This ring covers the upper steering bearing of a stunt scooter and passes the headset's preload down to it. It turns with the fork.

Take the rim of the fixed bearing cup as datum: 46 mm outside, 41.15 mm inside. The bearing stands 0.3 mm above it. A split wedge ring, 33.5 mm outside and 25.5 mm inside, stands 1 mm above it and takes the preload. The fork's 25.4 mm shaft runs up through the middle. From above press a sleeve, 28.5 mm outside, 25.5 mm inside and chamfered by 0.3 mm, with up to 2.5 kN, and the foot of the handlebar tube, 32 mm outside.

Rain and grit must be kept off the bearing, and the ring may not rub on cup or bearing. We need 20,000 a year.

The cap works as a washer and as a roof. I turn it from 6061-T6 tube in one chucking and anodise it black.

Its flat underside rests on the wedge ring alone, so it stays 1 mm above the cup and 0.7 mm above the bearing. The rim is 50 mm across, 4 mm more than the cup, and covers the whole bearing. It rises 2 mm from the underside; above it a cone runs in to 39 mm and sheds water outwards. That top still carries the 32 mm handlebar foot with room to spare.

A flat cap stops rain from above, but it leaves the 1 mm slit over the cup open all round, and spray and grit get in from the side. So the rim has a skirt, 47 mm inside, that hangs 3 mm below the underside. The skirt laps the cup by 2 mm and clears it by 0.5 mm all round.

The bore is 25.5 mm, which slides on the 25.4 mm shaft. Total height is 8 mm: 5 mm above the underside and 3 mm of skirt. Inside its chamfers the sleeve presses on about 75 mm², so 2.5 kN makes 33 MPa, which is little for this alloy.

The model, in FreeCAD:

```python
"""Dust cap. Z points up from its underside, which lies 1 mm above the cup's rim."""

import FreeCAD as App
import Part
from FreeCAD import Vector

CUP_D = 46
DUST_CAP_H, DUST_CAP_RIM, DUST_CAP_TOP_D = 5, 2, 39
DUST_CAP_D = 50
SKIRT_BORE, SKIRT_L = CUP_D + 1, 3  # laps the cup by 2 and clears it by 0.5 all round
STEERER_D = 25.4
SLEEVE_BORE = STEERER_D + 0.1

profile = Part.makePolygon([
    Vector(SLEEVE_BORE / 2, 0, 0),
    Vector(SKIRT_BORE / 2, 0, 0),
    Vector(SKIRT_BORE / 2, 0, -SKIRT_L),
    Vector(DUST_CAP_D / 2, 0, -SKIRT_L),
    Vector(DUST_CAP_D / 2, 0, DUST_CAP_RIM),
    Vector(DUST_CAP_TOP_D / 2, 0, DUST_CAP_H),
    Vector(SLEEVE_BORE / 2, 0, DUST_CAP_H),
    Vector(SLEEVE_BORE / 2, 0, 0),
])
result = Part.Face(profile).revolve(Vector(0, 0, 0), Vector(0, 0, 1), 360)
Part.show(result)
```
